Two ball valves screw into the underside of a lubricator head, one for oil going up and one for air going down into the bowl. One part is to serve both places: 6,000 a year for 3,000 units. Datum: the head's boss face; heights count upward into the head.

- Both holes: M8 × 1, thread 7.5 deep.
- Oil place: a pickup tube, 6 outside and 4 bore, pushes on from below. A 4 mm ball must rest on a seat by its own weight and hold the oil in the tube.
- Air place: a 6 mm ball is held with its centre 9.7 up by a spring, 3.2 outside, of 0.25 wire and 5.0 long as fitted. A rush of air must carry the ball down onto a seat.
- Once shut there, a slight leak must let the bowl fill again.
- Oil and air up to 25 bar.

Both balls can share one part if each finds its own seat at a different height. I turn it from brass bar, with a 10 mm hexagon 4 mm high as the shoulder.

A 2.5 mm bore runs right through. From 2 mm above the face it opens into a 5 mm pocket. The 4 mm ball drops into the pocket and seats on the bore's edge. The 6 mm ball is too large for the pocket and seats on its rim, 7 mm up, at the end of the thread. Its spring stands on the pocket's floor, which the 5.0 mm fitted length puts at 2 mm.

A notch in that rim, 1.5 mm wide and 0.2 mm deep, leaks past the large ball. The ball bulges into the notch and leaves a gap of 0.115 mm at its edge, so about 0.17 mm² stays open. In the oil place it does nothing.

Below the hexagon a 9 mm stem with a 4.6 mm barb grips the tube's 4 mm bore. In the air place it is simply an outlet.

CAD program (CadQuery, mm):

```python
"""Valve nipple, drawn thread down: z = 0 is the head's boss face, and heights into the head run toward -z."""

from math import cos, radians, tan
import cadquery as cq


class Thread:
    """A screwed joint, measured from its shoulder; an O-ring would lie in the relief of the male thread, but this part has none."""

    def __init__(self, d, pitch, length, ring=None):
        self.d, self.pitch, self.length = d, pitch, length
        self.relief = ring.width if ring else round(1.6 * pitch, 1)
        self.root = ring.bore if ring else round(d - 1.5 * pitch, 1)


VALVE_THREAD = Thread(8, 1, 7)
VALVE_AF = 10
VALVE_HEX_H = 4
VALVE_BORE = 2.5
VALVE_POCKET = 5
VALVE_FLOOR = 2
BARB_L = 9
BLEED = (1.5, 0.2)
PICKUP_BORE = 4


def turned(*points):
    """A solid about z from its half section (r, z)."""
    return cq.Workplane("XZ").polyline(points).close().revolve(360, (0, 0, 0), (0, 1, 0))


def cored(outline):
    """The solid between an outline and the axis."""
    return turned((0, outline[0][1]), *outline, (0, outline[-1][1]))


def groove(root, z, width):
    return turned((root / 2, z), (root / 2 + 6, z), (root / 2 + 6, z + width), (root / 2, z + width))


def stud(thread, z=0):
    """The outline of a male thread, from its tip up to a shoulder at z."""
    r, lead = thread.d / 2, 0.7 * thread.pitch
    return [(r - lead, z - thread.length), (r, z - thread.length + 1.2 * thread.pitch), (r, z)]


def relief(thread, z=0):
    return groove(thread.root, z - thread.relief, thread.relief)


def hexagon(across, z, height):
    return cq.Workplane("XY", origin=(0, 0, z)).polygon(6, across / cos(radians(30))).extrude(height)


def hex_outline(across, z, height):
    """The chamfered corners of a hexagon that rises from z."""
    flat, corner = across / 2 - 0.1, across / 2 * 1.2
    edge = (corner - flat) * tan(radians(30))
    return [(flat, z), (corner, z + edge), (corner, z + height - edge), (flat, z + height)]


def hex_head(across, z, height):
    return hexagon(across, z, height).intersect(cored(hex_outline(across, z, height)))


BARB_R, BARB_END = (PICKUP_BORE + 0.1) / 2, VALVE_HEX_H + BARB_L
BARB = [(BARB_R, VALVE_HEX_H), (BARB_R, BARB_END - 4), (BARB_R + 0.25, BARB_END - 3), (BARB_R - 0.3, BARB_END)]

pocket = cq.Workplane("XY", origin=(0, 0, -VALVE_FLOOR)).circle(VALVE_POCKET / 2).extrude(-VALVE_THREAD.length)
bore = (
    cq.Workplane("XY", origin=(0, 0, -VALVE_THREAD.length - 1))
    .circle(VALVE_BORE / 2)
    .extrude(VALVE_THREAD.length + BARB_END + 2)
)
# lets air past the shut air ball, until the bowl is under pressure again
bleed = cq.Workplane("XY", origin=(0, 0, -VALVE_THREAD.length)).box(
    VALVE_THREAD.d, *BLEED, centered=(False, True, False)
)

nipple = (
    cored(stud(VALVE_THREAD))
    .cut(relief(VALVE_THREAD))
    .union(hex_head(VALVE_AF, 0, VALVE_HEX_H))
    .union(cored(BARB))
    .cut(pocket)
    .cut(bore)
    .cut(bleed)
)

result = nipple
```
